We need the piece that ties the outer ends of two parallel cross members in a robot gripper's frame. The cross members are 30 x 60 mm T-slot profile, 60 mm high, and their facing sides are 510 mm apart.

At each end a bought angle bracket joins your piece to the cross member. It lies on your inner side face and takes four M6 screws, 20 and 45 mm from the cross member and 15 mm above and below mid-height. The outer side must not pass the cross members' ends, which are 30 mm outside the bracket face.

When the robot brakes, about 250 N runs along the piece, either way. The plant is dusty and indoors. We build 80 of these a year, and the fitters must be able to shift the brackets a little.

The piece is a plain strut between two faces, so its length is 510 mm, cut square.

I use 30 x 60 T-slot profile in 6063-T6. Its two side slots lie 15 mm above and below mid-height, exactly on the bracket's screw rows. Slot nuts then take all eight screws with no drilling, and the brackets can slide until the frame is square. A rectangular tube would need eight threaded inserts at fixed places.

The 30 mm width ends flush with the cross members, and the 60 mm height matches theirs.

Load does not decide the section. The lips of the two wide faces alone have 2 x 43.6 x 2.2 = 192 mm², so 250 N gives 1.3 MPa.

The only work is two saw cuts and a 10 µm anodised coat. The ends need no caps, as the cross members cover them.

CAD program (OpenSCAD, mm):

```openscad
// Side member.

$fn = 96;

CELL = 30;
CORE_D = 6.8;
CORNER_D = 3.4;
PROFILE_R = 2;

SLOT_W = 8.2;
SLOT_LIP = 2.2;
SLOT_ROOM = 16.5;
SLOT_KNEE = 4.6;
SLOT_FLOOR = 8.4;
SLOT_DEPTH = 9;

INNER_Y = 270;
INNER_FACE = INNER_Y - CELL / 2;
SIDE_L = 2 * INNER_FACE;

eps = 0.01;

// T-slot with its mouth on the x axis, cut towards -y.
module slot() {
    half = [
        [SLOT_W / 2, eps],
        [SLOT_W / 2, -SLOT_LIP],
        [SLOT_ROOM / 2, -SLOT_LIP],
        [SLOT_ROOM / 2, -SLOT_KNEE],
        [SLOT_FLOOR / 2, -SLOT_DEPTH]
    ];
    polygon(concat(
        [for (i = [len(half) - 1 : -1 : 0]) half[i]],
        [for (p = half) [-p[0], p[1]]]
    ));
}

// Hollow between the two cells.
module cavity() {
    quarter = [[12.8, 4.5], [9.5, 4.5], [4.7, 9]];
    upper = concat(
        quarter,
        [for (i = [len(quarter) - 1 : -1 : 0]) [-quarter[i][0], quarter[i][1]]]
    );
    polygon(concat(upper, [for (p = upper) -p]));
}

// The 30 x 60 T-slot section.
module profile_section() {
    difference() {
        offset(r = PROFILE_R)
            square([CELL - 2 * PROFILE_R, 2 * CELL - 2 * PROFILE_R], center = true);

        for (s = [-1, 1]) {
            // ends
            translate([0, s * CELL])
                rotate(90 - 90 * s)
                    slot();

            // sides
            for (y = [-CELL / 2, CELL / 2])
                translate([s * CELL / 2, y])
                    rotate(-90 * s)
                        slot();
        }

        cavity();

        for (y = [-CELL / 2, CELL / 2])
            translate([0, y])
                circle(d = CORE_D);

        for (x = [-1, 1], y = [-1, 1])
            translate([x * (CELL - 7) / 2, y * (2 * CELL - 7) / 2])
                circle(d = CORNER_D);
    }
}

linear_extrude(height = SIDE_L, center = true)
    profile_section();
```
